- Middle support wheel inside a rubber track. It presses the track to the ground.
- Datum: axle centreline and the wheel's mid-plane.
- Track: steel bars 27 mm wide pass 62 mm below the axle. Two rows of guide horns leave 32 mm between them at the bars, and their tips reach to 43 mm below the axle.
- Bearings: two sealed, 25 × 47 × 12 mm, 14 mm apart about the mid-plane. Their outer rings turn with the wheel.
- Flanges on the axle begin 30 mm each side of the mid-plane.
- A plate 49 mm above the axle has a slot 40 mm wide and 142 mm long for the wheel.
- Load: half the machine on a hump, doubled for shock, 1.5 kN. Speed 170 rpm.
- Grit, mud and water.
- 1,200 a year.

The wheel rolls on steel bars in grit, so it needs a hard-wearing tread more than low mass. Grey iron, sand cast, suits 1,200 a year with a cheap pattern. It is parted at mid-plane with 2° draft, and the tread, the bearing seat and the hub's ends are turned.

The tread is 124 mm in diameter, set by the bars. The 28 mm rim leaves about 2 mm to the horns on each side. An 8 mm solid web joins it to a 60 mm hub, whose surface stays 13 mm clear of the horn tips.

The load stands still while the outer rings turn, so they must be pressed in or they would creep. The seat is 46.98 mm for a 47 mm ring. It is bored right through from one side to a lip of 41 mm bore, so both bearings share one setting. A circlip groove, 49.5 mm in diameter, holds the outer bearing and leaves 5 mm of hub wall.

The model, in build123d:

```python
"""Roller."""

from math import acos, radians, sin, tan
from build123d import *

IDLER_R, ROLLER_R, RIM_W, RIM_T, WEB_T, WHEEL_HUB_D = 78, 62, 28, 9, 8, 60
IDLER_HOLE_D, IDLER_HOLE_R, IDLER_HOLES = 30, 49, 4
DRAFT = 2
BEARING_OD = 47
BEARING_W = 12
BEARING_SEAT_D = BEARING_OD - 0.02  # N7
SPACER_L = 14
BEARING_END = SPACER_L / 2 + BEARING_W
CIRCLIP_GROOVE_D = 49.5
CIRCLIP_GROOVE_W = 1.85
WHEEL_LIP_D, WHEEL_HUB_IN, WHEEL_HUB_OUT = 41, BEARING_END + 5, BEARING_END + 6


def outline(points, plane=Plane.XY):
    """A polygon; a corner given as (x, y, r) is rounded."""
    corners = []
    for before, (x, y, *r), after in zip(points[-1:] + points[:-1], points, points[1:] + points[:1]):
        p = Vector(x, y)
        u, v = (Vector(*before[:2]) - p).normalized(), (Vector(*after[:2]) - p).normalized()
        half = acos(u.dot(v)) / 2
        corners.append([p + u * r[0] / tan(half), p + (u + v).normalized() * r[0] * (1 / sin(half) - 1), p + v * r[0] / tan(half)] if r and r[0] else [p])
    with BuildSketch(plane) as sketch:
        with BuildLine():
            for corner, following in zip(corners, corners[1:] + corners[:1]):
                if len(corner) == 3:
                    ThreePointArc(*corner)
                Line(corner[-1], following[0])
        make_face()
    return sketch.sketch


def turned(points):
    """Half of a round piece's section, as (radius, z)."""
    return outline(points, Plane.XZ)


def wheel_casting(radius, stock=0):
    """A wheel as cast, parted at z = 0, with stock on the tread and the hub's ends."""
    lean, hub, rim = tan(radians(DRAFT)), WHEEL_HUB_D / 2, radius - RIM_T
    def half(way, end):
        return [(radius + stock, way * RIM_W / 2, stock + 1), (rim + RIM_W / 2 * lean, way * RIM_W / 2, 2), (rim, way * WEB_T / 2, 3),
                (hub + end * lean, way * WEB_T / 2, 3), (hub, way * (end + stock), stock + 1), (0, way * (end + stock))]
    crown = [(radius + stock + RIM_W / 2 * lean, 0)] if stock else []
    with BuildPart() as part:
        revolve(turned(half(-1, WHEEL_HUB_IN)[::-1] + crown + half(1, WHEEL_HUB_OUT)), Axis.Z)
        if radius == IDLER_R:
            with BuildSketch():
                with PolarLocations(IDLER_HOLE_R, IDLER_HOLES, 45):
                    Circle(IDLER_HOLE_D / 2)
            extrude(amount=WEB_T, both=True, taper=-DRAFT, mode=Mode.SUBTRACT)
    return part.part


radius = ROLLER_R

seat, groove = BEARING_SEAT_D / 2, BEARING_END + CIRCLIP_GROOVE_W
bore = [(0, -WHEEL_HUB_IN), (WHEEL_LIP_D / 2, -WHEEL_HUB_IN), (WHEEL_LIP_D / 2, -BEARING_END), (seat, -BEARING_END), (seat, BEARING_END),
        (CIRCLIP_GROOVE_D / 2, BEARING_END), (CIRCLIP_GROOVE_D / 2, groove), (seat, groove), (seat, WHEEL_HUB_OUT - 1), (seat + 1, WHEEL_HUB_OUT), (0, WHEEL_HUB_OUT)]
with BuildPart() as part:
    add(wheel_casting(radius))
    revolve(turned(bore), Axis.Z, mode=Mode.SUBTRACT)

result = part.part
```
